Under the front of a drone's top deck hangs a slim tracking camera. Design what holds it.
- Datum: the deck's underside, z = 0, with x = 0 at the stack's centre and the nose toward -x.
- The camera is 108 mm wide, 24.5 mm high and 12.5 mm deep, and weighs 55 g. Its back is at x = -57.5 and its centre at z = -12.75. Two M3 holes in the back are at y = ±25 mm.
- Two M3 x 12 screws come down at x = -34, y = ±18 mm, through 6 mm of other parts. They must find a lasting thread here, as the deck comes off for service.
- Soft mounts, 8 mm across, stand at x = -47.5, y = ±45.2 mm.
- The computer's cooler lies 14 mm below the deck and reaches forward to x = -30.
- Shocks reach 5.5 g. 12 a year.

The screws come from above and end here, so the bracket has to be their nut. Two bosses, 9 mm across and 7 mm deep, take M3 brass inserts 5 mm long, set with heat; a thread cut in the nylon itself would wear with repeated service. Of the 12 mm screw, 6 mm reach past the other parts, enough to fill the insert. The bosses still hang 7 mm above the cooler.

From there a 3 mm shelf, 48 mm wide, runs forward under the deck to a 3 mm wall at the camera's back. The wall is 60 mm wide, which leaves 3.3 mm beside each camera hole, and it ends 11 mm short of the soft mounts. It stops 6 mm below the holes, since the camera needs no more. That is lower than the cooler's top, but 24.5 mm ahead of the cooler.

At 5.5 g the camera pulls with only 3 N, so these thicknesses serve stiffness. Shelf, wall and bosses are printed together in PA12 powder.

CAD program (build123d, mm):

```python
"""Tracker bracket. Hangs under the top deck (z = 0), on two M3 screws that come down through it."""

from build123d import *

PLATE_T, ROOF_T = 1.2, 1.5
DECK_GAP = 16  # from the arms' centre line, where the drone's heights start, to each of the frame's two plates
PLATE_OUT = DECK_GAP + PLATE_T
M3_CLEAR = 3.4
INSERT_D = 4
INSERT_L = 5
BOARD_T = 1.6
BAY_H = 60
POST_L = 26
LOW_DECK_T = 2
SENSOR_Z = PLATE_OUT + BAY_H
SENSOR_TOP = SENSOR_Z + ROOF_T
LOW_DECK_Z = SENSOR_TOP + POST_L
COMPUTER_Z = LOW_DECK_Z + LOW_DECK_T + POST_L
TOP_DECK_Z = COMPUTER_Z + BOARD_T + POST_L
TRACKER, TRACKER_X, TRACKER_SCREW = (12.5, 108, 24.5), -57.5, 25
TRACKER_Z = TOP_DECK_Z - 0.5 - TRACKER[2] / 2
BRACKET_T, BRACKET_END, BRACKET_SCREWS = 3, -28, [(-34, -18), (-34, 18)]
UP = (Align.CENTER, Align.CENTER, Align.MIN)
DOWN = (Align.CENTER, Align.CENTER, Align.MAX)


def block(x0, x1, y0, y1, z0, z1):
    """A box between those faces."""
    return Solid.make_box(x1 - x0, y1 - y0, z1 - z0, Plane((x0, y0, z0)))


centre, half = TRACKER_Z - TOP_DECK_Z, TRACKER_SCREW + 5
with BuildPart() as bracket:
    add(block(TRACKER_X, TRACKER_X + BRACKET_T, -half, half, centre - 6, 0))
    add(block(TRACKER_X, BRACKET_END, -half + 6, half - 6, -BRACKET_T, 0))
    with Locations(*BRACKET_SCREWS):
        Cylinder(4.5, INSERT_L + 2, align=DOWN)
        Cylinder(INSERT_D / 2, INSERT_L + 2, align=DOWN, mode=Mode.SUBTRACT)
    with Locations(*[Pos(TRACKER_X, y, centre) * Rot(0, 90, 0) for y in (-TRACKER_SCREW, TRACKER_SCREW)]):
        Cylinder(M3_CLEAR / 2, BRACKET_T, align=UP, mode=Mode.SUBTRACT)

result = bracket.part
```
